The upright of a plate-handling robot stands on a turntable and guides its lift. Sizes are from the turntable's axis at bench level, x toward the column. It stands on a deck at z = 60 and carries a top plate at z = 774. A 15 mm rail, with M4 screws every 60 mm from z = 98, has its back at x = 99, y = 0; its block is 34 mm wide. A 15 mm belt runs at y = -32.5 round pulleys centred at x = 108. The lower pulley's gearbox is screwed to this part's outer side at y = -53, with a 30 mm pilot at z = 81 and four M4 screws in a square of 33 mm. The covers, the lips of the arm's slot, circuit boards, brackets and the lift's sensor are also screwed to the outer sides, at y = -53 and 53, and cables pass through 14 mm grommets. A flat cable 9 mm wide rolls at y = 33 between x = 83 and 126.5, and must not touch the block. Two covers leave a 20 mm gap at the back, 169 mm from the axis, which this part closes. Nothing may pass the deck's edge at 171 mm. A caught finger pulls down with 136 N at x = -597. Indoor laboratory; 150 a year.

Rail, belt and cable all run the full height, so one extruded section can serve all three. A closed box, 34 mm wide with 3 mm side walls, stands behind the rail. Its front is 9 mm thick, to give the M4 screws enough thread. Belt and cable each get a lane 31 mm wide between the box and a 5 mm outer wall. A 2 mm fin fences the cable from the block, and a raised bed carries its fixed leg. A narrow rib at the back fills the covers' gap.

An extrusion isn't straight enough for a rail. The seat and a 2.5 mm high edge beside it are milled in one set-up, and the foot is then milled square to them. Six M6 threads and two dowel holes in the foot fix it to the deck. The caught finger gives 136 N x 0.73 m = 99 N m there; over the 54 mm between the end pairs that is about 0.9 kN a bolt.

The part in build123d (millimetres):

```python
"""Spine."""

from functools import cache
from build123d import *

PITCH = {2: 0.4, 2.5: 0.45, 3: 0.5, 4: 0.7, 5: 0.8, 6: 1, 8: 1}  # M8 is the sensors' fine thread
PRESS = 0.02


def grid(xs, ys):
    return [(x, y) for x in xs for y in ys]


def both(*points):
    """Points and their mirror images across the middle plane."""
    return [(x, side * y) for x, y in points for side in (1, -1)]


DECK_TOP = 60
COLUMN_R = 169
COVER_TOP = 774
COVER_SEAM = 10
BLUE, GREY = -1, 1  # the side of each cover
COVER_SCREWS = {BLUE: grid([102], (197, 439, 668)), GREY: grid([105], (272, 468, 665))}
COVER_HOLE = (82, 478)
RAIL_SEAT, SEAT_T, BOX_HALF, BOX_WALL, LANE_HALF, SPINE_HALF = 99, 9, 17, 3, 48, 53
SPINE_FRONT, LANE_BACK, BACK_T, DUCT_BACK = 76, 128, 4, 162
RAIL_EDGE = (2.5, 2)  # height and width of the rib against which the rail is laid
SPINE_BOLTS, SPINE_DOWELS = both((104.5, 11), (132, 38), (158.5, 10.5)), both((132, 25))
TOP_SCREWS = SPINE_BOLTS[:4]
RAIL_HOLES = [98 + 60 * k for k in range(12)]
LIFT_RAIL = dict(w=15, h=15, waist=11, screw=4, head=7.5, sink=5.3, top=28, gap=4.3, wide=34, long=61.4, steel=39.4, holes=grid((-13, 13), (-13, 13)), deep=5)
LIP_SCREWS = grid([81], [97 + 160 * k for k in range(5)])
LIFT_X = 108
LIFT_Z = 81
LIFT_HOLE = 30
LIFT_SCREWS = grid((LIFT_X - 16.5, LIFT_X + 16.5), (LIFT_Z - 16.5, LIFT_Z + 16.5))
BUTTON_SCREWS = grid([105], (COVER_HOLE[1] - 5, COVER_HOLE[1] + 5))
BRACKET_SCREWS = grid((96, 108), [242])
AXIS_BOARD_HOLES = grid((-18, 18), (-31, 31))
AXIS_BOARDS = [(107, 210), (107, 335)]
POWER_BOARD_HOLES = grid((-18, 18), (-21, 21))
POWER_BOARD_AT = (107, 399)
DUCT_HOLE, LANE_HOLE, GROMMET, LIFT_SENSOR = (145, 262), (116, 490), 14, (96, 758)
LOOP_Y = 33
LOOP_BED = 126.5
LOOP_FIXED_Z = 430
FIN_X = (87, 103)
FIN_Y = (18.5, 20.5)
LOOP_CLAMP, LOOP_SCREWS = (10, 20.5, 4), (LOOP_Y - 7, LOOP_Y + 7)  # holds each end of the loop
DOWN = (Align.CENTER, Align.CENTER, Align.MAX)
CUT = Mode.SUBTRACT


def spots(axis, level, points):
    """Places on the face that looks along axis at that level; the points give the other two coordinates."""
    k = "XYZ".index(axis[1])
    way = [int(axis[0] + "1") * (i == k) for i in range(3)]
    return [Plane(origin=(*p[:k], level, *p[k:]), z_dir=way).location for p in points]


def moved(points, by):
    return [(x + by[0], y + by[1]) for x, y in points]


def prism(sketch, z0, z1, mode=Mode.ADD):
    extrude(Pos(0, 0, z0) * sketch, z1 - z0, dir=(0, 0, 1), mode=mode)


def holes(places, d, depth):
    with Locations(*places):
        Cylinder(d / 2, depth, align=DOWN, mode=CUT)


def tapped(places, d, depth, blind=False):
    holes(places, d, depth)
    if blind:
        holes(places, round(d - PITCH[d], 2), depth + 3 * PITCH[d])


def round_corners(sketch, r, where):
    fillet([v for v in sketch.vertices() if where(v)], r)


@cache
def spine_section():
    inner = BOX_HALF - BOX_WALL
    with BuildSketch() as section:
        Polygon((SPINE_FRONT, -SPINE_HALF), (LANE_BACK + BACK_T, -SPINE_HALF), (LANE_BACK + BACK_T, -BOX_HALF), (DUCT_BACK + 2.5, -BOX_HALF),
                (DUCT_BACK + 2.5, -COVER_SEAM + 0.5), (COLUMN_R, -COVER_SEAM + 0.5), (COLUMN_R, 0), (RAIL_SEAT, 0), (RAIL_SEAT, -BOX_HALF),
                (LANE_BACK, -BOX_HALF), (LANE_BACK, -LANE_HALF), (SPINE_FRONT, -LANE_HALF), align=None)
        mirror(about=Plane.XZ)
        Circle(COLUMN_R, mode=Mode.INTERSECT)
        with Locations((RAIL_SEAT, -LIFT_RAIL["w"] / 2)):
            Rectangle(*RAIL_EDGE, align=(Align.MAX, Align.MAX))
        Polygon((FIN_X[0], FIN_Y[0]), (RAIL_SEAT, FIN_Y[0]), (RAIL_SEAT, BOX_HALF), (FIN_X[1], BOX_HALF), (FIN_X[1], FIN_Y[1]), (FIN_X[0], FIN_Y[1]), align=None)
        round_corners(section, 0.8, lambda v: v.X == FIN_X[0])
        with Locations((LOOP_BED, LOOP_Y)):
            Rectangle(LANE_BACK - LOOP_BED, LOOP_CLAMP[1] + 2, align=(Align.MIN, Align.CENTER))
        for x0, x1 in ((RAIL_SEAT + SEAT_T, LANE_BACK), (LANE_BACK + BACK_T, DUCT_BACK)):
            with Locations(((x0 + x1) / 2, 0)):
                RectangleRounded(x1 - x0, 2 * inner, 2, mode=CUT)
        with Locations(*SPINE_BOLTS):
            Circle(5.4)
        with Locations(*SPINE_DOWELS):
            Circle(4.4)
    return section.sketch


def column_board_holes():
    return [p for at in AXIS_BOARDS for p in moved(AXIS_BOARD_HOLES, at)] + moved(POWER_BOARD_HOLES, POWER_BOARD_AT)


wall = SPINE_HALF - LANE_HALF
with BuildPart() as part:
    prism(spine_section(), DECK_TOP, COVER_TOP)
    tapped(spots("-X", RAIL_SEAT, grid([0], RAIL_HOLES)), 4, SEAT_T)
    tapped(spots("-Z", DECK_TOP, SPINE_BOLTS), 6, 14, blind=True)
    holes(spots("-Z", DECK_TOP, SPINE_DOWELS), 4 + PRESS, 11)
    tapped(spots("+Z", COVER_TOP, TOP_SCREWS), 4, 9, blind=True)
    blue, grey = (lambda points: spots("-Y", -SPINE_HALF, points)), (lambda points: spots("+Y", SPINE_HALF, points))
    tapped(blue(LIP_SCREWS + BUTTON_SCREWS) + grey(LIP_SCREWS + column_board_holes()), 3, wall)
    tapped(blue(COVER_SCREWS[BLUE][1:] + BRACKET_SCREWS + LIFT_SCREWS) + grey(COVER_SCREWS[GREY]), 4, wall)
    tapped(grey([LIFT_SENSOR]), 8, wall)
    holes(blue([(LIFT_X, LIFT_Z)]), LIFT_HOLE, wall)
    tapped(spots("-X", LOOP_BED, grid(LOOP_SCREWS, [LOOP_FIXED_Z])), 2.5, 5.5, blind=True)
    holes(grey([LANE_HOLE]), GROMMET, wall)
    holes(spots("+Y", BOX_HALF, [DUCT_HOLE]), GROMMET, 2 * BOX_HALF)

result = part.part
```
